The housing is the fixed body of a robot joint's strain wave gear unit. It ties a toothed ring, an output bearing and a motor adapter to the machine. Heights are from its motor-side face, angles from one radius.

- Toothed ring: 80.99 mm across, seated at 10 mm, corner chamfer 1.5 mm; twenty M3 screws on 73.5 mm from 9°, reaching 6 mm in; a 3 mm pin at 0° on that circle, 5 mm in.
- An O-ring 80 × 2 lies round the toothed ring, closed by the adapter at height 0.
- Adapter: eight M5 screws on 96 mm from 0°, reaching 8.5 mm in.
- Frame: bore 86 H7, eight M5 screws on 96 mm from 22.5°.
- Bearing: face at 27.5 mm, 85 mm across, spigot 67.99 × 3.5 mm; sixteen M3 on 79 mm from 0°, reaching 6 mm in; O-ring 68 × 1.5.
- Loads: 186 Nm torque, 156 Nm tilt.
- Outside diameter up to 120 mm; 600 a year.

Everything here hangs on two bores sharing an axis: 81 mm for the toothed ring and 68 mm for the bearing. I turn both in one chucking from the motor side, which works because the 68 mm bore runs straight through.

The blank is sand cast in ductile iron, flange up. It is stiff, expands like the steel parts beside it, and saves cutting a large bar hollow.

The flange is 107 × 10 mm, thick enough for the 8.5 mm of M5 thread. The frame pilot is 85.96 mm across and 5 mm high; beyond it the barrel drops to 85 mm and passes the frame bore freely.

The 80 × 2 ring gets a step of 86 × 1.5 mm, so it is squeezed by a quarter. That leaves 2.25 mm of metal to the frame holes. The 68 × 1.5 ring gets a step of 72 × 1.2 mm. M3 threads are 7 mm deep in 8 mm holes. A 1.5 mm radius in the recess corner clears the toothed ring's chamfer.

CAD program (CadQuery, mm):

```python
"""Housing."""

from math import cos, radians, sin, tan
import cadquery as cq

EDGE = 0.3  # broken edges
LEAD = 0.5  # lead-in chamfers
FIT = 0.04  # mean play of an h7 spigot in its H7 bore
TAP_DRILL = {3: 2.5, 5: 4.2, 6: 5.0, 8: 6.8}
CLEAR = {3: 3.4, 5: 5.5, 6: 6.6}
MOUTH = {3: 3.4, 5: 5.4, 6: 6.6, 8: 8.7}  # countersink at a thread's mouth
DRILL_POINT = 118
TOOTH_BAND = 10
FLANGE_D, FLANGE_H = 107, 10
FLANGE_PCD, FLANGE_HOLES = 96, 8
FRAME_PILOT_D, FRAME_PILOT_H = 86, 5
BARREL_D = 85
HOUSING_H = 27.5
HOUSING_BORE = 68
INNER_SEAL_D, INNER_SEAL_H = 72, 1.2  # seat of the 68 x 1.5 O-ring
JOINT_SEAL_D, JOINT_SEAL_H = 86, 1.5  # seat of the 80 x 2 O-ring, round the circular spline
M3_THREAD, M3_DRILLED = 7, 8  # depths
RING_D = 81  # one ground diameter centres it in the housing, and the adapter on it
RING_CORNER = 1.5  # its lead-in, and the radius in the housing's recess
RING_PCD, RING_SCREWS = 73.5, 20  # M3; their friction holds 330 Nm
RING_DOWEL_IN = 5
RING_DOWEL_PRESS = 0.01
DOWEL_D = 3
DOWEL_MOUTH = 3.6
RACE_PCD = 79
RACE_SCREWS = 16


def polar(d, angle):
    return d / 2 * cos(radians(angle)), d / 2 * sin(radians(angle))


def spaced(count, start=0):
    return [start + 360 * k / count for k in range(count)]


def on_circle(d, angles):
    return [polar(d, angle) for angle in angles]


FRAME_HOLES = on_circle(FLANGE_PCD, spaced(FLANGE_HOLES, 180 / FLANGE_HOLES))
ADAPTER_HOLES = on_circle(FLANGE_PCD, spaced(FLANGE_HOLES))
RING_HOLES = on_circle(RING_PCD, spaced(RING_SCREWS, 180 / RING_SCREWS))
RING_DOWEL = on_circle(RING_PCD, [0])
RACE_HOLES = on_circle(RACE_PCD, spaced(RACE_SCREWS))


def half_section(corners):
    """A half section about Z from corners (diameter, z, break): a positive break is a chamfer, a negative one a radius."""
    points = [(d / 2, z) for d, z, *_ in corners]
    section = cq.Sketch().polygon(points + points[:1])
    for d, z, size in (corner for corner in corners if len(corner) == 3):
        section.reset().vertices(cq.selectors.NearestToPointSelector((d / 2, z, 0)))
        if size > 0:
            section.chamfer(size)
        else:
            section.fillet(-size)
    return cq.Workplane("XZ").placeSketch(section.reset())


def tapped_hole(m, thread, drilled):
    """What a blind tapped hole takes away under z = 0: mouth, thread, core hole and drill point."""
    core = TAP_DRILL[m]
    point = core / 2 / tan(radians(DRILL_POINT / 2))
    section = half_section([(0, 0), (MOUTH[m], 0), (m, (m - MOUTH[m]) / 2), (m, -thread), (core, -thread), (core, -drilled), (0, -drilled - point)])
    return section.revolve(360, (0, 0, 0), (0, 1, 0)).val()


def face_at(z, up=True):
    return cq.Workplane(cq.Plane((0, 0, z), (1, 0, 0), (0, 0, 1 if up else -1)))


HOUSING_SECTION = [
    (JOINT_SEAL_D, 0, EDGE), (FLANGE_D, 0, LEAD), (FLANGE_D, FLANGE_H, LEAD), (FRAME_PILOT_D - FIT, FLANGE_H),
    (FRAME_PILOT_D - FIT, FLANGE_H + FRAME_PILOT_H - LEAD), (BARREL_D, FLANGE_H + FRAME_PILOT_H), (BARREL_D, HOUSING_H, EDGE),
    (INNER_SEAL_D, HOUSING_H), (INNER_SEAL_D, HOUSING_H - INNER_SEAL_H), (HOUSING_BORE, HOUSING_H - INNER_SEAL_H, EDGE),
    (HOUSING_BORE, TOOTH_BAND, EDGE), (RING_D, TOOTH_BAND, -RING_CORNER), (RING_D, JOINT_SEAL_H, EDGE), (JOINT_SEAL_D, JOINT_SEAL_H)]

m3_hole = tapped_hole(3, M3_THREAD, M3_DRILLED)

housing = half_section(HOUSING_SECTION).revolve(360, (0, 0, 0), (0, 1, 0))
housing = (
    housing.copyWorkplane(face_at(FLANGE_H))
    .pushPoints(FRAME_HOLES)
    .hole(CLEAR[5])
)
housing = (
    housing.copyWorkplane(face_at(FLANGE_H))
    .pushPoints(ADAPTER_HOLES)
    .cskHole(5, MOUTH[5], 90)
)
housing = (
    housing.copyWorkplane(face_at(HOUSING_H))
    .pushPoints(RACE_HOLES)
    .cutEach(lambda loc: m3_hole.moved(loc), True)
)
housing = (
    housing.copyWorkplane(face_at(TOOTH_BAND, up=False))
    .pushPoints(RING_HOLES)
    .cutEach(lambda loc: m3_hole.moved(loc), True)
)
housing = (
    housing.copyWorkplane(face_at(TOOTH_BAND, up=False))
    .pushPoints(RING_DOWEL)
    .cskHole(DOWEL_D - RING_DOWEL_PRESS, DOWEL_MOUTH, 90, RING_DOWEL_IN)
)

result = housing
```
